Needed 300 times a year: the rising column that carries a palletizing arm out of its cabinet. A 190 mm square plate is welded on its top and the arm stands on that. From the lower end, a 310 mm high saddle plate is welded to the front, with guide carriages centred at 50 and 265 mm. The column passes a 196 mm square roof opening with a wiper, and at its lowest the top plate's underside is 983 mm above the deck. A 16 mm trunk cable, bent no tighter than 80 mm, enters from the rear near the lower end and leaves through the middle of the top. The stretched arm, 1.8 m long, loads the column with 1,000 N m, and with up to 2,400 N m in a stop.

Stiffness matters more than strength, because any tilt of the column is multiplied along 1.8 m of arm. I take square steel tube of 180 × 180 × 6 mm. Between the upper carriage and the top, 698 mm, the steady load turns it by 1,000,000 × 698 / (210,000 × 20.4 million) = 0.00016 rad, or 0.3 mm at the arm's end. Stress in a stop is only 2,400,000 / 226,000 = 11 N/mm², and 2,400,000 × 122 / 20.4 million = 14 N/mm² at a corner when the arm points along the tube's diagonal.

The width also fits its neighbours. It leaves 5 mm of the top plate all round for a weld, 8 mm to the roof opening for the wiper, and 84 mm from inner wall to centre, so the trunk can make its 80 mm bend inside.

The tube is sawn to 963 mm, which keeps it 20 mm off the deck. Its one hole is an M25 × 1.5 thread for the trunk's gland, 100 mm up the rear face, below the stretch that bends most.

The part in CadQuery (millimetres):

```python
"""Column."""

import cadquery as cq

COLUMN, COLUMN_WALL, COLUMN_CORNER, COLUMN_Z, COLUMN_TOP_T = 180, 6, 12, 200, 15
FOOT_Z0 = 1178  # top plate's upper face with the lift right down; this and COLUMN_Z, the tube's lower end, count from the floor, and the deck is at 180. Leaves 25 for a finger between top plate and roof, even with the lift's rubber end stops squeezed
COLUMN_L = FOOT_Z0 - COLUMN_TOP_T - COLUMN_Z
TRUNK_THREAD = 25
TRUNK_Z = 100

width = COLUMN
height = COLUMN
wall = COLUMN_WALL
corner = COLUMN_CORNER
length = COLUMN_L

bore = (
    cq.Workplane("XY")
    .rect(width - 2 * wall, height - 2 * wall)
    .extrude(length)
    .edges("|Z")
    .fillet(corner - wall)
)

trunk_hole = (
    cq.Workplane("YZ", origin=(-COLUMN / 2, 0, TRUNK_Z))
    .circle(TRUNK_THREAD / 2)
    .extrude(COLUMN_WALL + 0.5)
)

result = (
    cq.Workplane("XY")
    .rect(width, height)
    .extrude(length)
    .edges("|Z")
    .fillet(corner)
    .cut(bore)
    .cut(trunk_hole)
)
```
